Users of a small vacuum pump change its backing line by hand, without tools. The line ends in a KF 16 flange that sits in a socket in the pump's side. Design the piece that holds the flange down on its seal. We build 1,500 pumps a year, with one in each.

Measured from the outlet's axis and the face round the socket:
- Socket: 32 mm across, 10 mm deep.
- Flange: 30 mm across. With the seal squeezed, the outer edge of its back lies 3.1 mm below the face. From there the back rises towards the tube at 15°.
- Tube: up to 20 mm across. The line may have a flange at its other end too.
- Three M4 threaded holes on a 42 mm circle, one straight above the axis.
- The connector's housing starts 27.7 mm to the left; the face ends 21.5 mm below.
- Fingers put about 0.25 N·m on an M4 screw.
- Indoor air, repeated removal.

The clamp must reach a flange that lies below the face, and come off a line that has flanges at both ends. A closed ring could not pass a 30 mm flange, so this is a fork: a 22 mm slot, open at the bottom, slips sideways over the 20 mm tube.

A jaw 31.6 mm across enters the 32 mm socket, which centres it. Its end is cut at 15° to match the flange and bears on about 265° of the flange's edge. The plate stays 1 mm above the pump's face, so the screws press the flange and not the pump.

Three M4 thumb screws go through 4.5 mm holes, and the plate is a triangle with cut corners that reaches just past them. Each pulls about 0.25 / (0.2 × 0.004) = 310 N. Beside the jaw the 3 mm plate then sees 310 × 5.2 × 6 / (16.5 × 3²) = 65 MPa, well within 6061-T6.

The jaw and its taper are turned from bar; the outline and slot are then milled.

The part in build123d (millimetres):

```python
"""Outlet clamp."""

from collections import namedtuple
from math import cos, radians, sin, tan
from build123d import *

Screw = namedtuple("Screw", "d pitch core clear head key")
M4 = Screw(4, 0.7, 3.3, 4.5, 7, 3)
SOCKET_D = 32
SOCKET_DEPTH = 10
CLAMP_R = 21
KF_R, KF_RIM, KF_WEB, KF_TAPER = 15, 3, 3.9, 15  # KF 16 flange and centring ring, ISO 2861
KF_FACE = KF_WEB - SOCKET_DEPTH
PLATE_SIDE, PLATE_CORNER, PLATE_Z0, PLATE_Z1 = 17.5, 27, 1, 4  # the plate stays clear of the base, so its screws press the flange
JAW_R0 = 11
JAW_R1 = SOCKET_D / 2 - 0.2
JAW = [(r, KF_FACE + KF_RIM + (KF_R - r) * tan(radians(KF_TAPER))) for r in (JAW_R1, JAW_R0)]


def turned(outside, inside):
    with BuildPart() as p:
        with BuildSketch(Plane.XZ):
            Polygon(*outside, *(inside[::-1] or [(0, outside[-1][1]), (0, outside[0][1])]), align=None)
        revolve(axis=Axis.Z)
    return p.part


def around(r, count, start=0):
    return [(r * cos(radians(start + 360 * k / count)), r * sin(radians(start + 360 * k / count))) for k in range(count)]


CLAMP_BOLTS = around(CLAMP_R, 3, 90)


def clamp_outline():
    """A triangle with cut corners, anticlockwise from the lower right."""
    half = (2 * PLATE_SIDE - PLATE_CORNER) * tan(radians(30))
    return [(x * PLATE_CORNER - y * side, y * PLATE_CORNER + x * side) for x, y in around(1, 3, -30) for side in (-half, half)]


with BuildPart() as p:
    with BuildSketch(Plane.XY.offset(PLATE_Z0)):
        Polygon(*clamp_outline(), align=None)
        with Locations(*CLAMP_BOLTS):
            Circle(M4.clear / 2, mode=Mode.SUBTRACT)
    extrude(amount=PLATE_Z1 - PLATE_Z0)
    # The jaw bears on the flange's taper, and the fork goes round its tube
    add(turned([JAW[0], (JAW_R1, PLATE_Z0)], [JAW[1], (JAW_R0, PLATE_Z0)]))
    Hole(JAW_R0)
    Box(2 * JAW_R0, PLATE_CORNER, 2 * SOCKET_DEPTH, align=(Align.CENTER, Align.MAX, Align.CENTER), mode=Mode.SUBTRACT)

result = p.part
```
